The last piece of a robot arm: it carries the tool and shelters a small circuit board behind it.

Datum: the seam with the wrist joint, on its axis.
- Joint side: a 65.9 mm spigot enters 8 mm deep, with six radial M3 threads 3.7 mm from the seam.
- Seals at the seam: a rubber band, 8 mm wide and 1 mm thick, is stretched over the radial screws on a 74 mm seat, and a 70 x 1.5 O-ring bears on the end face.
- Tool side, 35.3 mm from the seam: ISO 9409-1-50-4-M6, 63 mm across, with four M6 on a 50 circle, a 31.5 recess and a 6 mm dowel hole.
- Board: 52 mm across, two M3 screws 44 mm apart, on 1 mm nylon washers, with parts on its underside.
- Two press-in cable sockets, 8 mm, enter from the side, 17 mm from the seam and 40 degrees apart.
- Load: 5 kg at the tool, 28 N m peak about the axis.
- Drips may reach the tool face; none may reach the board.
- 10 a year.

Everything except the holes is round, so it is turned from 6061 bar and then drilled.

Keeping water from the board shapes the inside. A through bore would be easier, but it would need a seal. Instead the recess and the board's room are bored from opposite sides and a 3 mm web stays between them. The recess is 6 mm deep. The M6 and dowel holes are blind too: the M6 drill's tip stops 1 mm short of the board's room.

The board stands on a floor 13.5 mm behind the tool face, over a 37 mm well for the parts underneath. The room round it is 62 mm wide in a 75 mm body, which leaves 6.5 mm of wall for the two cable sockets.

At the seam, a 66 mm socket takes the spigot. Six radial screws carry the torque: 28 / 0.033 / 6 = 141 N each.

The rubber band alone would not shut these screws off from water. Their 7.2 mm countersinks end 0.3 mm from the seam, inside the rim's 0.5 mm chamfer, so drips can get in under the band's edge, and would run past bare screws to the board. Moving the screws would not help, as the band is only 0.8 mm wider than the countersinks. So the six screws are set in removable thread sealant before the band goes on. It goes under their heads too, because water that passes a head can run on between socket and spigot without meeting a thread. Whoever takes the flange off must clean the screws and seal them again.

The model, in CadQuery:

```python
"""Tool flange."""

import cadquery as cq

FLANGE_OFFSET = 82.3


class SMALL:
    d, port_z = 76, 47
    socket, socket_l, band, m, screws, radial_z = 66, 8, 8, 3, 6, 3.7


HEAD_SUNK = 0.2
TOOL_L = FLANGE_OFFSET - SMALL.port_z
TOOL_FACE, TOOL_PCD, TOOL_PILOT, TOOL_RECESS = 63, 50, 31.5, 6  # ISO 9409-1-50-4-M6
TOOL_SOCKET_Z = -17
TOOL_FLOOR_Z = 13.5 - TOOL_L
TOOL_BOARD_SCREWS = [(0, -22), (0, 22)]
TOOL_WELL_D, TOOL_WEB = 37, 3  # room under the board, and the wall that shuts it off from the recess
TOOL_DATA_ANGLE = 40
PITCH = {3: 0.5}
TAP_DRILL = {3: 2.5, 6: 5}
EDGE = 0.5


def half_section(points):
    return cq.Workplane("XZ").polyline(points).close()


def turn(outline):
    """A revolve about z, from an outline of (diameter, z) that runs upward."""
    points = [(0, outline[0][1]), *[(d / 2, z) for d, z in outline], (0, outline[-1][1])]
    return half_section(points).revolve(360, (0, 0, 0), (0, 1, 0))


def drill(d, depth, thread=0, cone=None):
    """A drill that points down, with the mouth of its hole at z = 0."""
    r = (TAP_DRILL[d] if thread else d) / 2
    mouth = [(cone / 2 + 0.3, 0.3), (d / 2, (d - cone) / 2)] if cone else [(d / 2, 0)]
    steps = [(d / 2, -thread), (r, -thread)] if thread else []
    points = [(0, mouth[0][1]), *mouth, *steps, (r, -depth), (0, -depth - 0.6 * r)]
    return half_section(points).revolve(360, (0, 0, 0), (0, 1, 0))


def at_each(places, tool):
    return places.eachpoint(lambda loc: tool.val().moved(loc), True)


def tool_flange_outline():
    j = SMALL
    return [
        (TOOL_FACE - 2 * EDGE, -TOOL_L), (TOOL_FACE, EDGE - TOOL_L), (TOOL_FACE, 4 - TOOL_L),
        (j.d - 1 - 2 * EDGE, 4 - TOOL_L), (j.d - 1, 4 + EDGE - TOOL_L), (j.d - 1, -j.band),
        (j.d - 2, -j.band), (j.d - 2, -EDGE), (j.d - 2 - 2 * EDGE, 0),
    ]


def tool_flange_bores():
    """The board's room and the tool's recess. The web between them keeps water out of the wrist."""
    j, web = SMALL, TOOL_RECESS - TOOL_L
    room = [
        (TOOL_WELL_D, web + TOOL_WEB), (TOOL_WELL_D, TOOL_FLOOR_Z - EDGE), (TOOL_WELL_D + 2 * EDGE, TOOL_FLOOR_Z),
        (j.socket - 4, TOOL_FLOOR_Z), (j.socket - 4, -j.socket_l - EDGE), (j.socket - 4 + 2 * EDGE, -j.socket_l),
        (j.socket, -j.socket_l), (j.socket, -EDGE), (j.socket + 2 * EDGE, 0),
    ]
    return room, [(TOOL_PILOT + 1, -TOOL_L), (TOOL_PILOT, 0.5 - TOOL_L), (TOOL_PILOT, web)]


def tool_flange_holes():
    """All that open on the tool's face are blind."""
    j = SMALL
    face = cq.Plane(origin=(0, 0, -TOOL_L), xDir=(1, 0, 0), normal=(0, 0, -1))
    tool_screws = at_each(cq.Workplane(face).polarArray(TOOL_PCD / 2, 45, 360, 4), drill(6, 11, thread=9.5))
    pin = at_each(cq.Workplane(face).pushPoints([(TOOL_PCD / 2, 0)]), drill(6, 6.5))
    sockets = at_each(
        cq.Workplane("XY", origin=(0, 0, TOOL_SOCKET_Z)).polarArray(j.d / 2 - 0.5, 180, TOOL_DATA_ANGLE, 2),
        drill(8, 9).rotate((0, 0, 0), (0, 1, 0), 90),
    )
    # The radial screws are set in sealant, under their heads too: their countersinks break into the rim's chamfer, under the band's edge
    radial_screws = at_each(
        cq.Workplane("XY", origin=(0, 0, -j.radial_z)).polarArray((j.d - 2) / 2, 180 / j.screws, 360, j.screws),
        drill(j.m + 0.2, (j.d - j.socket) / 2, cone=2.24 * j.m + 2 * HEAD_SUNK + 0.04).rotate((0, 0, 0), (0, 1, 0), 90),
    )
    board_screws = at_each(
        cq.Workplane("XY", origin=(0, 0, TOOL_FLOOR_Z)).pushPoints(TOOL_BOARD_SCREWS),
        drill(3, 7 + 3 * PITCH[3], thread=7),
    )
    return [tool_screws, pin, sockets, radial_screws, board_screws]


flange = turn(tool_flange_outline())
for bore in tool_flange_bores():
    flange = flange.cut(turn(bore))
for holes in tool_flange_holes():
    flange = flange.cut(holes)

result = flange
```
